This is the top cover of a toy quadcopter, 200,000 a year. It closes onto a tub with the circuit board shut in between. Datum: craft centre on the board's top face, x aft, y right, z up, mm.

- Tub rim at z = 0: x -14.85 to 16.45, half-width 9.55 at x = -2; its wall is 1 thick.
- Tub windows for closing: 2.8 wide, z -1.3 to -2.7, at the nose centre and on both flanks at x = 10.5.
- Two tub posts at the tail, y = 2.5 to 3.5 on either side, open around their top 1.1.
- Board, 1 thick, with 1.4 locating holes at (-4.6, ±6.7).
- Lamps at (-11.3, ±4.1) must shine out.
- The aerial stands about 2.3 high.
- Propellers sweep 15 around (±17.7, ±17.7), from z = 6.6 up.

A 20 N side push must not open it, and only a tool may.

The cover must snap shut, stay shut under a side push and keep below the blades. I mould it in ABS with a 1 mm wall. The crown is 4.9 mm high, 1.7 mm under the blades' lowest edge.

Three hooks enter the tub's windows, each 2.4 mm wide for 0.2 mm play at either side. The flank hooks face each other and bite 0.45 mm. The nose hook has no partner, so it bites 0.6 mm. A blade through a window pushes a hook back. Slides in the mould free the three ledges.

Four teeth straddle the tail posts with 0.05 mm play, so they meet a side push before the rear hooks give way. Whether they hold 20 N needs a test.

Two 1.1 mm pins locate the cover on the board, and their bosses bear on it. The 1.8 mm eye holes over the lamps run along the mould's pull. The dome is widest 0.4 mm below the seam, which gives the rim its draft.

CAD program (build123d, mm):

```python
"""Canopy."""

import functools
import math
from bisect import bisect
from build123d import *

DIAGONAL = 50
WALL = 1  # both shells
BELLY_T = WALL
BOARD_T = 1
UNDER_PARTS = 0.8  # the tallest part on the board's underside over the pouch
SWELL_ROOM = 0.9  # a tenth of the cell's thickness, with its tolerance and the board's play
PAD_T = UNDER_PARTS + SWELL_ROOM
CELL_T = 6
SEAM = BELLY_T + CELL_T + PAD_T + BOARD_T  # height of the board's top face, where the shells meet, over the belly's underside; that face is z = 0 here
PIN_AT = [(-4.6, 6.7), (-4.6, -6.7)]
PIN_D = 1.1
BOSS_D = 1.8
CANOPY_PLAN = [(-15.0, 0), (-14.7, 3.5), (-13.3, 6.5), (-10.8, 8.5), (-7, 9.4), (-2, 9.7), (3, 9.5), (7, 8.6), (11, 7.1), (14.6, 5.7), (16.2, 3.5), (16.6, 0)]
CANOPY_SINK = 0.4  # its elliptic sections are widest this far under the seam, which gives the rim its draft
CANOPY_CROWN = [(-15.0, -CANOPY_SINK), (-14.5, 1.1), (-13, 2.5), (-10, 4.0), (-5, 4.9), (0, 4.5), (5, 3.6), (10, 2.8), (13.8, 2.4), (15.9, 1.6), (16.6, -CANOPY_SINK)]
CANOPY_ROWS = 33
EYE_AT, EYE_D, EYE_BLEND = [(-11.3, 4.1), (-11.3, -4.1)], 1.8, 0.25
TUB_STEP = 0.15  # the canopy's rim overhangs it
TUB_FLOOR = [(-14.7, 0), (-14.4, 3.4), (-13.0, 6.3), (-10.6, 8.25), (-6.9, 9.1), (-2, 9.4), (2.9, 9.1), (6.8, 8.2), (10.8, 6.7), (14.4, 5.4), (15.9, 3.3), (16.3, 0)]
KEEL = [(-15.5, -3.6), (-11.6, -SEAM), (6.5, -SEAM), (17.5, -6.2)]  # chin, flat belly and stern
KEEL_BLEND, BILGE_R = 3, 2
NOTCH_PLAY = 0.2
PORT_W = 5
CATCHES = [((0, 0), (-1, 0), 2.8, 0.6), ((10.5, 0), (0, 1), 2.8, 0.45), ((10.5, 0), (0, -1), 2.8, 0.45)]  # a point inside, the way out, window width, bite
WINDOW_TOP = -1.3
HOOK_T, HOOK_PLAY, HOOK_LEDGE, HOOK_END = 1, 0.1, WINDOW_TOP - 0.2, -2.9
POST_W, POST_PLAY = 1, 0.05
TOOTH_X, TOOTH_L, TOOTH_W, TOOTH_H = (15.3, 14.75), 0.9, 0.7, 0.9  # inner and outer tooth
UP = (Align.CENTER, Align.CENTER, Align.MIN)
DOWN = (Align.CENTER, Align.CENTER, Align.MAX)


def mirrored(half):
    return [(x, -y, *rest) for x, y, *rest in reversed(half)]


def arch(points):
    """A smooth line through points, with round ends, as a function of x."""
    curve = Edge.make_spline([Vector(*p) for p in points + mirrored(points[1:-1])], periodic=True)
    xs, ys = zip(*[tuple(curve.position_at(k / 1200))[:2] for k in range(601)])

    def value(x):
        k = min(max(bisect(xs, x), 1), len(xs) - 1)
        return ys[k - 1] + (ys[k] - ys[k - 1]) * (x - xs[k - 1]) / (xs[k] - xs[k - 1])

    return value


def inside(curve, x, wall):
    """The height at x of the line that runs one wall under a curve."""
    return min(curve(x + wall * math.sin(a)) - wall * math.cos(a) for a in (math.radians(k) for k in range(-90, 91, 2)))


@functools.cache
def dome(wall=0.0):
    """The canopy's smooth body, or the room one wall inside it; both reach under the seam."""
    plan, crown = arch(CANOPY_PLAN), arch([(x, z + CANOPY_SINK) for x, z in CANOPY_CROWN])
    nose, tail, sections = CANOPY_PLAN[0][0] + wall, CANOPY_PLAN[-1][0] - wall, []
    for k in range(CANOPY_ROWS):
        x = nose + (tail - nose) * (1 - math.cos(math.pi * (k + 0.5) / CANOPY_ROWS)) / 2
        half, high = inside(plan, x, wall), inside(crown, x, wall)
        ring = [Vector(x, half * math.sin(a), -CANOPY_SINK - high * math.cos(a)) for a in (math.radians(15 * n) for n in range(24))]
        sections.append(Wire([Edge.make_spline(ring, periodic=True, parameters=list(range(25)))]))
    return Solid.make_loft(sections)


def plan_ring(half, inset, z):
    """The closed, symmetric outline through a half plan, moved inward and set at a height."""
    curve = Edge.make_spline([Vector(*p) for p in half + mirrored(half[1:-1])], periodic=True)
    spots = [(0.5 + k / 48) % 1 for k in range(48)]
    ring = [curve.position_at(s) + curve.tangent_at(s).cross(Vector(0, 0, 1)) * inset + Vector(0, 0, z) for s in spots]
    return Wire([Edge.make_spline(ring, periodic=True, parameters=list(range(49)))])


def hull_sides(inset):
    """The tub's drafted wall, from the rim to under the belly."""
    return Solid.make_loft([plan_ring(CANOPY_PLAN, TUB_STEP + inset, 0), plan_ring(TUB_FLOOR, inset, -SEAM - 0.5)], ruled=True)


@functools.cache
def hull(wall=0.0):
    """The tub's smooth body, or the room one wall inside it."""
    with BuildPart(mode=Mode.PRIVATE) as body:
        add(hull_sides(wall))
        with BuildSketch(Plane.XZ):
            Polygon(*KEEL, (KEEL[-1][0], SEAM), (KEEL[0][0] - SEAM, SEAM), align=None)
            fillet(vertices().group_by(Axis.Y)[0], KEEL_BLEND)
            if wall:
                offset(amount=-BELLY_T)
        extrude(amount=SEAM * 2, both=True, mode=Mode.INTERSECT)
        side = body.faces().filter_by(GeomType.BSPLINE).sort_by(SortBy.AREA)[-1]
        fillet([e for e in side.edges() if e.bounding_box().max.Z < -1], max(BILGE_R - wall, 0.3))
    return body.part.solid()


@functools.cache
def catch_seat(catch):
    """Where a window's top edge lies on the tub's inner face, and the way that the wall runs there."""
    start, out = catch[:2]
    hits = hull(WALL).find_intersection_points(Axis((*start, WINDOW_TOP), (*out, 0)))
    at, normal = max(hits, key=lambda hit: hit[0].dot(Vector(*out)))
    return Vector(at.X, at.Y, 0), Vector(-normal.Y, normal.X, 0).normalized()


def along_catch(catch, profile, less=0.0):
    """A prism along the wall at a catch, narrower than the window by less; the profile is (out from the inner face, z)."""
    (at, run), out = catch_seat(catch), Vector(*catch[1])
    slant = out.cross(run).length
    span = run * ((catch[2] - less) / slant)
    return Solid.extrude(Face(Wire.make_polygon([at - span / 2 + out * (u / slant) + Vector(0, 0, z) for u, z in profile])), span)


@functools.cache
def canopy_fittings():
    """Three hooks, four teeth and two pins on their bosses, which hang from the canopy's inside."""
    face, back = -HOOK_PLAY, -HOOK_PLAY - HOOK_T
    with BuildPart(mode=Mode.PRIVATE) as fittings:
        for catch in CATCHES:
            barb = [(face - 0.2, HOOK_END), (catch[3], HOOK_LEDGE - 0.2), (catch[3], HOOK_LEDGE), (face, HOOK_LEDGE)]
            add(along_catch(catch, [(back, SEAM), (back, HOOK_END), *barb, (face, 0), (WALL, 0), (WALL, SEAM)], 2 * NOTCH_PLAY))
        with Locations(*PIN_AT):
            Cone(BOSS_D / 2, BOSS_D / 2 + 0.1, SEAM, align=UP)
            Cone(PIN_D / 2 - 0.01, PIN_D / 2, BOARD_T, align=DOWN)
        chamfer(fittings.edges().filter_by(GeomType.CIRCLE).group_by(Axis.Z)[0], 0.2)
        for x, way in zip(TOOTH_X, (-1, 1)):
            with BuildSketch(Plane.YZ.offset(x)):
                with Locations(*[(side * (PORT_W + POST_W + way * (POST_W + 2 * POST_PLAY + TOOTH_W)) / 2, -TOOTH_H) for side in (-1, 1)]):
                    Rectangle(TOOTH_W, SEAM, align=(Align.CENTER, Align.MIN))
                chamfer(vertices().group_by(Axis.Y)[0], 0.2)
            extrude(amount=TOOTH_L)
        with BuildPart(mode=Mode.PRIVATE) as reach:
            add(dome(WALL / 2))
            Box(DIAGONAL, DIAGONAL, SEAM, align=DOWN)
        add(reach.part, mode=Mode.INTERSECT)
    return fittings.part


def eyes():
    with BuildPart(mode=Mode.PRIVATE) as pins:
        with Locations(*EYE_AT):
            Cone(EYE_D / 2 - 0.05, EYE_D / 2 + 0.1, SEAM, align=UP)
    return pins.part


@functools.cache
def dome_with_eyes():
    """The smooth body with both eyes sunk through it, their rims rounded."""
    with BuildPart(mode=Mode.PRIVATE) as body:
        add(dome())
        add(eyes(), mode=Mode.SUBTRACT)
        rims = [edge for edge in body.edges(Select.NEW) if edge.bounding_box().min.Z > WALL]
        fillet(rims, EYE_BLEND)
    return body.part.solid()


with BuildPart() as canopy:
    add(dome_with_eyes())
    add(dome(WALL), mode=Mode.SUBTRACT)
    split(bisect_by=Plane.XY)
    add(canopy_fittings())

result = canopy.part
```
